The roof of an outdoor kiosk is made in three lengths. Design the end length, through which a 10 kV line enters.

Measure x from the seam with the next sheet, y from the roof's centre line.

- The end wall is at x = 1005, the long walls at y = ±1000. Rain must drip clear of all three.
- The roof frame's top edge at the long walls is 166 mm below the roof's top.
- Three bushings at x = 505, y = 0 and ±230: 96 mm bodies, flanges 200 x 130 mm, two M10 bolts each, 165 mm apart along x. A plate below carries their weight. They are lowered in from above after painting, each with a 100 mm cap already on its lower end.
- M20 lifting eyes with 40 mm collars at x = 50, y = ±378. Blanking screws M20 at x = 175, y = ±378. All must seat flat.
- The next sheet will follow this one's section.
- Painted, outdoors for decades.
- 150 a year.

Flanges and collars need a level seat, while rain needs a slope. The section therefore has a flat top 820 mm wide, just past the eyes' collars at 398 mm, and a 15° fall on each side. At the long walls the sheet's underside is 160 mm below the top and clears the frame by 6 mm.

The sheet reaches 70 mm beyond the long walls and 80 mm beyond the end wall. These three edges turn down 25 mm, so water drips off clear of the doors and walls. The end lip is in three pieces, one for each face, stopped 4 mm short of the corners so that each folds freely.

DC01 of 1.9 mm folds cleanly, welds to the frame and takes paint. It can be thin because the plate below carries the bushings. One laser-cut blank includes every hole: three of 100 mm for the bodies, six of 11 mm and four of 21 mm. Hole positions then do not depend on marking out.

The three 100 mm holes are too small as drawn: the bushings' lower caps are also 100 mm, and paint narrows the holes, so the caps will not pass. Before the sheet is made, these holes and those in the plate below must be opened to 104 mm. That leaves 2 mm all round the caps, and the flanges still cover the sheet by 13 mm at their narrowest.

CAD program (FreeCAD, mm):

```python
"""HV roof sheet."""

import FreeCAD as App
import Part
from FreeCAD import Vector
from math import radians, sin, tan

SHEET = 1.9
CLEAR = {5: 5.5, 6: 6.6, 8: 9, 10: 11, 12: 13.5, 16: 17.5, 20: 21}
LENGTH, WIDTH = 3200, 2000
SEAM_X = 595
ROOF_FLAT = 410
ROOF_SLOPE = 15
EAVE, VERGE, LIP = 70, 80, 25
EYE_X, EYE_Y, EYE_THREAD = 645, 378, 20
ROOF_LIFT_XS = (-770, 530)
PHASE = 230
PHASES = (-PHASE, 0, PHASE)
BUSHING_X = -1100
OVAL_HOLES = 165
BUSHING_HOLE = 100
PLUS_X = Vector(1, 0, 0)


def outline(points, radii):
    """A polygon that faces +z, each corner rounded if its radius is not zero."""
    arcs, ends = [], []
    for before, p, after, radius in zip([points[-1], *points[:-1]], points, [*points[1:], points[0]], radii):
        if not radius:
            arcs.append(None)
            ends.append((p, p))
            continue
        back, ahead = (before - p).normalize(), (after - p).normalize()
        half = back.getAngle(ahead) / 2
        start = p + back * (radius / tan(half))
        end = p + ahead * (radius / tan(half))
        middle = p + (back + ahead).normalize() * (radius / sin(half) - radius)
        arcs.append(Part.Arc(start, middle, end).toShape())
        ends.append((start, end))
    edges = []
    for arc, (_, end), (start, _) in zip(arcs, ends, [*ends[1:], ends[0]]):
        if arc:
            edges.append(arc)
        edges.append(Part.LineSegment(end, start).toShape())
    return Part.Face(Part.Wire(edges))


def beside(points, by):
    """The line that runs to the left of the one through the points."""
    ways = [(b - a).normalize() for a, b in zip(points, points[1:])]
    normals = [Vector(-way.y, way.x, 0) for way in ways]
    pairs = zip([normals[0], *normals], [*normals, normals[-1]])
    return [p + (m + n) * (by / (1 + m.dot(n))) for p, (m, n) in zip(points, pairs)]


def folded(points, t):
    """Section of a sheet folded to the left at the points; the metal lies to their left. The inside radius is one thickness."""
    bends = len(points) - 2
    radii = [0, *[2 * t] * bends, 0, 0, *[t] * bends, 0]
    return outline([*points, *beside(points, t)[::-1]], radii)


def holes(d, points):
    """Cylinders for holes through the flat of the roof."""
    return [Part.makeCylinder(d / 2, 3 * SHEET, Vector(x, y, -2 * SHEET)) for x, y in points]


def grid(xs, ys):
    return [(x, y) for x in xs for y in ys]


def both(value, middle=0):
    return (middle - value, middle + value)


def roof_drop(y):
    return -(abs(y) - ROOF_FLAT) * tan(radians(ROOF_SLOPE))


def roof_line():
    y = WIDTH / 2 + EAVE
    return [
        Vector(y, roof_drop(y) - LIP, 0),
        Vector(y, roof_drop(y), 0),
        Vector(ROOF_FLAT, 0, 0),
        Vector(-ROOF_FLAT, 0, 0),
        Vector(-y, roof_drop(y), 0),
        Vector(-y, roof_drop(y) - LIP, 0),
    ]


def make_lv_roof_sheet():
    """It runs from its seam at x = 0 to the verge, where each of its three faces has a lip."""
    length, notch = LENGTH / 2 + VERGE - SEAM_X, 4
    corners = [Vector(length, p.x, p.y) for p in roof_line()[1:-1]]
    sheet = folded(roof_line(), SHEET).extrude(Vector(0, 0, length - 2 * SHEET))
    sheet.Placement = App.Placement(Vector(0, 0, 0), App.Rotation(Vector(0, 1, 0), Vector(0, 0, 1), PLUS_X))
    lips = []
    for a, b in zip(corners, corners[1:]):
        way = (b - a).normalize()
        section = folded([Vector(0, -LIP, 0), Vector(0, 0, 0), Vector(-LIP, 0, 0)], SHEET)
        lip = section.extrude(Vector(0, 0, (b - a).Length - 2 * notch))
        lip.Placement = App.Placement(a + way * notch, App.Rotation(PLUS_X, way.cross(PLUS_X), way))
        lips.append(lip)
    sheet = sheet.fuse(lips).removeSplitter()
    return sheet.cut(holes(CLEAR[EYE_THREAD], grid([EYE_X - SEAM_X], both(EYE_Y))))


def bushing_holes(x):
    return [
        *holes(BUSHING_HOLE, grid([x], PHASES)),
        *holes(CLEAR[10], grid(both(OVAL_HOLES / 2, x), PHASES)),
    ]


sheet = make_lv_roof_sheet()
sheet = sheet.cut(bushing_holes(-BUSHING_X - SEAM_X))
sheet = sheet.cut(holes(CLEAR[EYE_THREAD], grid([-ROOF_LIFT_XS[0] - SEAM_X], both(EYE_Y))))

result = sheet.removeSplitter()
Part.show(result)
```
